A slim steel column stands behind a glass screen on a robot, and this part ties it down. The origin is the glass's rear edge, on its mid-plane, at the surface below; x is forward. The column is an open channel of 2.5 mm sheet, over x -44 to 16, y -8 to 52, but its wall at y 52 ends at x -22. M8 nuts wait below at x -12 and 11, y -34 and 82. The glass runs forward from x 0 and, with a foam strip, fills y -5.75 to 4.75. Its lower edge is 8 mm up, and the column with this part comes down past it from 70 mm higher. A side wall stands at x -53.5 and a clamp begins at x 30. Foam edging, 6 mm wide, is glued along both faces of the glass from x 17 on, 61.5 to 67.5 mm up. Somebody may push with 120 N along y, 1,177 mm up; assume that the column takes it all. Build rate: 200 a year.

The push makes 120 N x 1.177 m = 141 N m. A flat plate of 76 x 152 mm spreads it, with its screws outside the column where a key reaches them. It tips about its far edge, 134 mm from the pulling pair, so the two screws share 1,055 N.

That force bends the plate where the column ends, up to 30 mm from the screws, and more so up to 48 mm from the edge it tips about, which presses back as hard: 1,055 x 48 over 76 x 6² / 6 mm³ gives a mean of 111 N/mm², with more beside the column's short back wall. At the column's wall at y -8 the notch for the foam leaves 66 mm of the plate's width, and 1,055 x 44 over 66 x 6² / 6 mm³ gives 117 N/mm². At 3 mm the mean would be four times that, beyond the yield of S235, so the plate is 6 mm thick. It is laser-cut, with 9 mm holes, and welded under the column.

A notch of 13.5 mm, open to the front and reaching 3 mm behind the glass's edge, lets the plate come down astride the glass. At that width all along, the plate's front 9 mm would catch up to 5 mm of the foam edging's width and tear it off. So from the column's front edge at x 16 on, the notch is 6 mm wider on each side, 25.5 mm in all. It passes the foam with 1 mm to spare at y -10.75, 3 mm at y 10.75 and 1 mm behind its end. The plate stays 3.5 mm off the side wall and 4 mm off the clamp.

CAD program (CadQuery, mm):

```python
"""Column foot. Its underside lies on z = 0, and the glass's rear edge at x = -330."""

import cadquery as cq

GLASS_X = (-330, 380)
GLASS_T = 4
PANEL_T = 1.5
PAD_T = 1
STACK = PANEL_T / 2 + GLASS_T
FOOT_T, FOOT_X, FOOT_Y, FOOT_SCREWS = 6, (-380, -304), (-52, 100), [(x, y) for x in (-342, -319) for y in (-34, 82)]
FOOT_NOTCH = (GLASS_X[0] - 3, FOOT_X[1], -STACK - PAD_T, STACK + 3)  # lets the foot come down astride the glass
COLUMN_X, EDGING_W = (-374, -314), 6
EDGING_NOTCH = (COLUMN_X[1], FOOT_X[1], FOOT_NOTCH[2] - EDGING_W, FOOT_NOTCH[3] + EDGING_W)  # lets it pass the foam edging on the glass
CLEAR = {3: 3.4, 4: 4.5, 5: 5.5, 6: 6.6, 8: 9}


def patch(x0, x1, y0, y1):
    """A rectangle between limits, as thick as the foot."""
    return (
        cq.Workplane("XY")
        .center((x0 + x1) / 2, (y0 + y1) / 2)
        .rect(abs(x1 - x0), abs(y1 - y0))
        .extrude(FOOT_T)
    )


result = (
    patch(*FOOT_X, *FOOT_Y)
    .edges("|Z")
    .fillet(6)
    .faces(">Z")
    .workplane(origin=(0, 0, 0))
    .pushPoints(FOOT_SCREWS)
    .hole(CLEAR[8])
    .cut(patch(*FOOT_NOTCH))
    .cut(patch(*EDGING_NOTCH))
)
```
